On a hanging gripper, a camera and a laser rangefinder must look straight down at the floor, just in front of the fingers. Design the part that carries them.

Datum: midway between the two front link pivots, y up, z forward, in mm.

- The body's front face is z 12. It has two notches, 8.4 wide, at x ±20, with their upper edge at y −3.3. They go right through its 3 mm front wall and are open below, at the body's underside, y −6.5.
- M3 screws at (±45, 0) enter the body. On each, a sleeve reaches to z 15.5, and a link 10 wide swings round it between z 12.2 and 15.2, down to 11.5 degrees inward of plumb.
- Camera: board 25 × 24, M2 holes on 21 × 12.5, lens 7 across, midway between the two holes of one 21 mm pair and reaching 7.5 below the board.
- Rangefinder: board 12.7 × 17.8, two holes 12.7 apart, on a line 3.8 beside its sensor.
- Circuit boards overhang from y 19 upward, out to z 52.
- Loads are light knocks from picked-up objects. 50 are needed a year.

Both sensors look down, so the part is a 3 mm shelf with windows, reaching forward to z 57.5 under the circuit boards. It is printed in PETG on its underside, and the posts and side cheeks then grow upright.

I use the two link screws that are already there. Solid blocks round them press on the sleeves and leave the links free. Beside the links the shelf narrows to 37.5 mm from the centre, about 1 mm clear of a link at its innermost swing. Two screws alone would let the shelf tip, so two tongues enter the body's notches. They catch it only when its front sinks. The notches are open below, so a knock from below is held by the screws' clamping alone. The shelf and the sleeves would tip together, about the sleeves' upper rims on the body's front face, 3 mm above the screws' axes, and the shelf's front edge is 45.5 mm ahead of that face. With 200 N in each screw that takes 2 × 200 × 3 / 45.5 = 26 N, enough for light knocks as long as the screws are kept tight.

The camera stands on 5.4 mm posts. Its lens then ends 0.9 mm above the underside, where an object is less likely to touch it. The camera's window flares from 10 to 14 mm to keep its edge out of the view.

CAD program (build123d, mm):

```python
"""Palm."""

from build123d import *

def grid(across, high, about=(0, 0)):
    return [(about[0] + i * across / 2, about[1] + j * high / 2) for j in (-1, 1) for i in (-1, 1)]


LEAD_IN = 0.4
M3_CLEAR = 3.4
PILOT_20 = 1.6
HALF_DEPTH = 12  # chassis and fingers are 24 deep
PLATE_T = 3
FOOT_R = 6.5
PIVOT = (45, 0)
LINK_W = 10
SLEEVE_L = 3.5
PALM_LOW, LEDGE_T, LEDGE_HALF = -FOOT_R, 3, 37.5
LEDGE_TOP = PALM_LOW + LEDGE_T
CHEEK_FRONT, CHEEK_T = 33, 5
CHEEK = [(35, PALM_LOW), (43.5, PALM_LOW), (51, -1.5), (51, 14), (38.7, 6.3)]
SHELF_FRONT, SHELF_HALF, SHELF_ROOT = 57.5, 13, 24
TENON_X, TENON_W = 20, 8
CAMERA_Y = 1.9
LENS_Z = 42.5
POST_D = 4.8
CAMERA_HOLES = grid(21, 12.5, (0, 6.25))  # Raspberry Pi camera, from its lens
RANGER_Y = -1.5
RANGER_Z = 22.5
RANGER_HOLES = [(-3.8, -6.35), (-3.8, 6.35)]
DOWN = (Align.CENTER, Align.CENTER, Align.MAX)


def level(z):
    return Plane.XY.offset(z)


def from_front(points, z):
    return [Pos(*p, z) for p in points]


def from_above(points, y):
    """Places (x, z) on a face that looks up."""
    return [Pos(x, y, z) * Rot(-90, 0, 0) for x, z in points]


def bore(d, depth, lead=LEAD_IN):
    """The room of a hole with a lead-in, from z = 0 down."""
    with BuildPart() as room:
        with BuildSketch(Plane.XZ):
            Polygon((0, 0), (0, -depth), (d / 2, -depth), (d / 2, -lead), (d / 2 + lead, 0), align=None)
        revolve(axis=Axis.Z)
    return room.part


def cheek_outline():
    with BuildSketch() as outline:
        Polygon(*CHEEK, align=None)
        for corner, radius in ((CHEEK[2], 7), (CHEEK[4], 3)):
            fillet(outline.vertices().sort_by_distance(corner)[0], radius)
    return outline.sketch


def camera_posts():
    return [(x, LENS_Z + y) for x, y in CAMERA_HOLES]


def ranger_posts():
    return [(x, RANGER_Z + y) for x, y in RANGER_HOLES]


link_room = HALF_DEPTH + SLEEVE_L
with BuildPart() as palm:
    with BuildSketch(level(CHEEK_FRONT)):
        add(cheek_outline())
    extrude(amount=-CHEEK_T)
    chamfer([e for e in palm.edges().group_by(Axis.Z)[-1] if e.bounding_box().max.Y > LEDGE_TOP - 2], 0.8)
    with BuildSketch(level(link_room)):  # block that presses on the link's sleeve
        add(cheek_outline())
        with Locations(PIVOT):
            Rectangle(12, -2 * PALM_LOW, align=(Align.CENTER, Align.MAX), mode=Mode.INTERSECT)
            Circle(LINK_W / 2 - 0.6)
    extrude(amount=CHEEK_FRONT - CHEEK_T - link_room)
    with BuildSketch(Plane.XZ.offset(-LEDGE_TOP)):
        Polygon((0, HALF_DEPTH), (LEDGE_HALF, HALF_DEPTH), (LEDGE_HALF, link_room), (CHEEK[1][0] - 2, link_room), (CHEEK[1][0] - 2, CHEEK_FRONT),
                (SHELF_ROOT, CHEEK_FRONT), (SHELF_HALF, SHELF_FRONT), (0, SHELF_FRONT), align=None)
        with Locations((TENON_X, HALF_DEPTH)):
            RectangleRounded(TENON_W, 2 * PLATE_T, 1)
    extrude(amount=LEDGE_T)
    with Locations(*from_front([PIVOT], CHEEK_FRONT)):
        add(bore(M3_CLEAR, CHEEK_FRONT, 0.3), mode=Mode.SUBTRACT)
    mirror(about=Plane.YZ)

    for places, y in ((camera_posts(), CAMERA_Y), (ranger_posts(), RANGER_Y)):
        with Locations(*from_above(places, y)):
            Cylinder(POST_D / 2, y - LEDGE_TOP, align=DOWN)
            Cylinder(PILOT_20 / 2, y - PALM_LOW, align=DOWN, mode=Mode.SUBTRACT)
    with Locations(Pos(0, PALM_LOW, LENS_Z) * Rot(90, 0, 0)):  # flared windows for lens and rangefinder
        add(bore(10, LEDGE_T, 2), mode=Mode.SUBTRACT)
    with Locations(Pos(0, PALM_LOW, RANGER_Z) * Rot(90, 0, 0)):
        add(bore(7, LEDGE_T, 1), mode=Mode.SUBTRACT)

result = palm.part
```
